In a drone motor with a rotating shell, this ring holds the magnets and closes their magnetic circuit. Heights are measured from the motor's mounting face.

Its neighbours and duties:
- Above: an aluminium top with a 25.54 mm spigot and a 28 mm shoulder at 21 mm height. The ring must stay on it for good.
- Inside: fourteen magnets, 4 mm wide, with an outer radius of 12.73 mm, from 6 to 18 mm high. They alternate in polarity and carry about 1 T.
- Below: a fixed base, 27.4 mm across, whose top is at 4 mm. The rotor can drop 0.35 mm in a hard landing and mustn't touch.
- It turns at up to 12,400 rpm, outdoors, and every gram is lifted in flight.

Quantity: 120,000 a year.

The wall has to carry flux, so the ring is mild steel, and its thickness follows from the magnets. Half of each magnet's flux returns to either side: 1 T x 2 mm / 1.25 mm = 1.6 T. That is about as far as mild steel should be driven, so a thinner wall would waste magnet, and a thicker one would only add weight. With the 25.5 mm bore, 1.25 mm brings the outside to 28 mm, flush with the top's shoulder.

The bore is plain from end to end. It gives 0.04 mm of interference on the spigot and 0.02 mm all round for the magnets' adhesive. A 0.3 mm chamfer at its upper edge starts the press.

From 21 mm the ring runs down to 4.8 mm, past the magnets' lower ends. That leaves 0.8 mm above the base, and 0.45 mm after a hard landing. Turned from tube, it needs one set-up and little cutting; paint protects the outside from rust.

CAD program (build123d, mm):

```python
"""Flux ring."""

from build123d import *

MOTOR_D = 28
LEAD_IN = 0.3
RING_Z = 4.8
RING_TOP = 21
RING_BORE = 25.5


def tube(outside, inside, height):
    with BuildPart() as ring:
        with BuildSketch():
            Circle(outside / 2)
            Circle(inside / 2, mode=Mode.SUBTRACT)
        extrude(amount=height)
    return ring.part


with BuildPart() as ring:
    with Locations((0, 0, RING_Z)):
        add(tube(MOTOR_D, RING_BORE, RING_TOP - RING_Z))
    chamfer(ring.edges().group_by(Axis.Z)[-1].sort_by(SortBy.RADIUS)[0], LEAD_IN)

result = ring.part
```
